A coil winder's spindle runs in two shielded 20 x 32 x 7 mm bearings, whose 32 mm bores have no shoulders, so each needs a closure that holds its outer ring and keeps wire clippings out. Measured from the head's seat face, which is 50.5 mm across with three M4 threads on a 40 mm circle, one bearing lies 2 mm deep and the other 3 mm, with a 1 mm wave washer on it; a 19.8 mm shaft passes through at up to 3,000 rpm, and on the belt side a 52 mm pulley turns 7 mm in front of the face. It carries only the washer's preload and the push of a hand fitting bobbins; with two per machine, 4,000 are needed a year.

Apart from three holes the cap is round, so it is turned from free-cutting bar, drilled in a jig and blackened.

- A 31.9 mm spigot, 2 mm long, centres it in the bore. It is hollowed to 28 mm, so it presses on the outer ring only and leaves shield and inner ring free.
- The wave washer makes up the 1 mm difference in depth, so one cap serves both ends.
- The 21 mm bore leaves 0.6 mm round the shaft: nothing rubs, and the gap stays narrow for clippings.
- At 5.5 mm thick, the cap stands 1.5 mm clear of the pulley. A pan head, 3.1 mm high on an M4 screw, would hit it, so the screws are countersunk.
- Their 8 mm heads reach 20 + 4 = 24 mm from the axis, which the 50 mm outside diameter just holds.

The model, in CadQuery:

```python
"""Bearing cap. Its spigot bears on the outer ring only."""

import cadquery as cq

CLEAR = {3: 3.4, 4: 4.5, 5: 5.5, 6: 6.6}  # ISO 273 medium
SUNK_HEAD = {3: 6, 4: 8}  # DIN 965, whose head is drawn out to the countersink's rim
BEARING_6804 = (20, 32, 7)
CAP_D = 50
CAP_T = 5.5
CAP_EDGE = 0.8
CAP_PCD = 40
CAP_SPIGOT, CAP_RELIEF_D, CAP_BORE = 2, 28, 21


def section(*points):
    """A half section (radius, z) to revolve about z."""
    return cq.Workplane("XZ").polyline(points).close()


spigot, relief, bore = BEARING_6804[1] / 2 - 0.05, CAP_RELIEF_D / 2, CAP_BORE / 2
cap = (
    section((bore, 0), (relief, 0), (relief, -CAP_SPIGOT), (spigot - 0.4, -CAP_SPIGOT), (spigot, 0.4 - CAP_SPIGOT),
            (spigot, 0), (CAP_D / 2, 0), (CAP_D / 2, CAP_T), (bore, CAP_T))
    .revolve(360, (0, 0, 0), (0, 1, 0))
    .faces(">Z").edges(cq.selectors.RadiusNthSelector(-1)).fillet(CAP_EDGE)
    .faces(">Z").workplane(origin=(0, 0, CAP_T))
    .polarArray(CAP_PCD / 2, 0, 360, 3)
    .cskHole(CLEAR[4], SUNK_HEAD[4], 90)
)

result = cap
```
